A brass pinion drives a robot's bay door through a toothed arc under the door's carrier plate. Heights are measured down from the plate's underside, radii from the door's axis, bearings from the door's middle.

- Pinion: module 1, 20°, 30 teeth, axis at radius 135 mm, face from 1.2 to 7.2 mm down. As the door travels it meets the arc from −45° to 45°.
- The plate has M3 threads at radius 158.5, at 0°, ±22° and ±44°. Four other M3 screw tips may break through at radius 159, 5 mm to each side of ±28°.
- Fixed lugs pass below from radius 158 outward, 8.5 mm down; their screw heads start at radius 161 and come up to 6.8 mm.

Somebody pushing the locked door with 100 N at radius 197 loads the teeth. No grease, please: food is carried above. Yearly quantity 3,000.

No grease points to acetal on brass, and a mould forms teeth, flange and holes in one shot.

The pinion's axis and size put the pitch radius at 150 mm, a 300-tooth internal gear, of which I need a segment. It runs to ±48.6 degrees, so the teeth stay in full mesh at both ends of travel. The tooth spaces are widened by 0.24 mm for moulding scatter.

The push gives 100 × 197 / 150 = 131 N at the teeth. One tooth, 2.4 mm thick at its root and 6 mm in mesh, loaded at the pitch line 1.4 mm out, sees 32 MPa; acetal yields at about 65.

The toothed rim is 7.5 mm deep, which covers the pinion's face, and ends at radius 153.5, inside the fixed lugs. Beyond it a flange only 3 mm thick runs out to radius 164, so its own screw heads pass above the lugs' heads. Four clearance holes take the stray screw tips.

The part in FreeCAD (millimetres):

```python
"""Door rack.

The door's axis is z, which points up; the carrier plate's underside lies at z = 603. Bearings run from the door's middle, at -y, toward +x.
"""

import math
import FreeCAD as App
import Part
from FreeCAD import Vector

CLEAR = {3: 3.4, 4: 4.5, 5: 5.5, 6: 6.6}  # ISO 273 clearance holes
WALL = 3
DOOR_TRAVEL = 90
DOOR_FOOT_Z = 608
HEAVY_T = 5
LOAD_BEARINGS = (-28, 28)
HANGER_SCREWS = [(-5, -159), (5, -159)]
DOOR_CARRIER_Z = DOOR_FOOT_Z - HEAVY_T
MODULE = 1
RACK_TEETH = 300
BACKLASH = 0.12
RACK_W = 7.5
RACK_OUT_R, RACK_RIM_R, RACK_HALF, RACK_SCREWS = 164, 153.5, 48.6, (158.5, (-44, -22, 0, 22, 44))
Z = Vector(0, 0, 1)


def polar(radius, bearing):
    return radius * math.sin(math.radians(bearing)), -radius * math.cos(math.radians(bearing))


def ring_of(screws):
    radius, bearings = screws
    return [polar(radius, a) for a in bearings]


def arc_of(section, start, end):
    """A section (radius, z) turned from one bearing to another."""
    points = [Vector(*polar(r, start), z) for r, z in section]
    outline = Part.Face(Part.makePolygon(points + points[:1]))
    return outline.revolve(Vector(0, 0, 0), Z, end - start)


def flank(teeth, radii, thicker):
    """Points on one flank of a 20 degree involute tooth that lies along x."""
    pitch_r, pressure = MODULE * teeth / 2, math.radians(20)
    half = (math.pi * MODULE / 2 + thicker) / (2 * pitch_r) + math.tan(pressure) - pressure
    rolls = [math.acos(min(pitch_r * math.cos(pressure) / r, 1)) for r in radii]
    return [(r * math.cos(half - math.tan(a) + a), r * math.sin(half - math.tan(a) + a)) for r, a in zip(radii, rolls)]


def turned(spots, bearings):
    return [tuple(App.Rotation(Z, a).multVec(Vector(*spot, 0)))[:2] for a in bearings for spot in spots]


def hanger_screws():
    return turned(HANGER_SCREWS, LOAD_BEARINGS)


pitch_r, top = MODULE * RACK_TEETH / 2, DOOR_CARRIER_Z
step = 360 / RACK_TEETH
side = flank(RACK_TEETH, (pitch_r - 1.2 * MODULE, pitch_r + 1.4 * MODULE), 2 * BACKLASH)
rack = arc_of([(pitch_r - 0.9 * MODULE, top - RACK_W), (RACK_RIM_R, top - RACK_W), (RACK_RIM_R + 0.2, top - WALL), (RACK_OUT_R - 0.1, top - WALL), (RACK_OUT_R, top), (pitch_r - 0.9 * MODULE, top)], -RACK_HALF, RACK_HALF)

# The cutters run 1 mm past the rack's top and bottom
low, height = top - RACK_W - 1, RACK_W + 2
points = [Vector(x, -y, low) for x, y in side] + [Vector(x, y, low) for x, y in side[::-1]]
gap = Part.Face(Part.makePolygon(points + points[:1])).extrude(Vector(0, 0, height))
first = DOOR_TRAVEL / 2 - 90 - 77 * step
gaps = [gap.rotated(Vector(0, 0, 0), Z, first + i * step) for i in range(80)]
rack = rack.cut(gaps)

holes = [Part.makeCylinder(CLEAR[3] / 2, height, Vector(x, y, low)) for x, y in ring_of(RACK_SCREWS) + hanger_screws()]
rack = rack.cut(holes)

result = rack
Part.show(result)
```
